- Purpose: lower half of a clamp that holds a robot's shoulder bar against turning. Two such clamps share the load.
- Bar: stainless tube, 48.3 ± 0.24 mm, slid in endwise once the lower halves are in place.
- Below: a flat steel plate, 32 mm under the bar's centre, with M6 threads 33 mm ahead of it and 33 mm behind.
- Above: the clamp's upper half meets this one ahead of the bar, at the height of its centre, and leaves 2 mm open behind it. The same M6 screws pass through both, each pulling with 6.7 kN.
- Sideways: each clamp is centred 25 mm from the middle; upright plates stand at 38 mm.
- Load: 85 N m about the bar for the pair.
- Quantity: 400 a year.

The seat fills the space between plate and bar, so it is a solid block, 84 × 32 × 15 mm, milled from 6061-T6 bar. It rests on the plate over its whole length, so the bar presses it straight down and doesn't bend it.

The half bore is 48.6 mm. The largest bar, 48.54 mm, still slides in, and the clamp closes on the smallest. Under the bar 7.7 mm of metal remains.

Two 6.6 mm holes, 66 mm apart, pass the M6 screws with 5.4 mm of wall to the bore, and the ears run 9 mm beyond the holes' centres. At 15 mm width, the two screws' 13.3 kN presses on the bar with 13,300/(48.3 × 15) = 18 MPa, which doesn't mark the tube, and 5.5 mm stays free beside the upright. The lower corners have a 3 mm radius.

CAD program (build123d, mm):

```python
"""Bar seat. Drawn about the bar's centre, upside down: +y points down to the plate, and z runs along the bar."""

from build123d import *

SIDES = (1, -1)  # ahead of the bar, behind it
Y = Vector(0, 1, 0)
Z = Vector(0, 0, 1)
CLEAR = {3: 3.4, 4: 4.5, 5: 5.5, 6: 6.6, 8: 9}  # ISO 273, medium
CLAMP_T = 15
CLAMP_L = 84
CLAMP_R = 32
CLAMP_SCREWS = 66
CLAMP_BORE = 48.6


def at(origin, z_dir=Z, x_dir=None):
    return Plane(origin=Vector(origin), z_dir=z_dir, x_dir=x_dir).location


height = CLAMP_R
gap = 0

with BuildPart() as half:
    with BuildSketch() as outline:
        Rectangle(CLAMP_L, 2 * height)
        fillet(outline.vertices(), 3)
        if height < CLAMP_R:
            Circle(CLAMP_R)
        Circle(CLAMP_BORE / 2, mode=Mode.SUBTRACT)
        split(bisect_by=Plane.XZ, keep=Keep.BOTTOM)
        if gap:
            Rectangle(CLAMP_L, 2 * gap, align=(Align.MIN, Align.CENTER), mode=Mode.SUBTRACT)
    extrude(amount=CLAMP_T)
    with Locations(*[at((s * CLAMP_SCREWS / 2, height, CLAMP_T / 2), Y) for s in SIDES]):
        Hole(CLEAR[6] / 2, height)

result = half.part
```
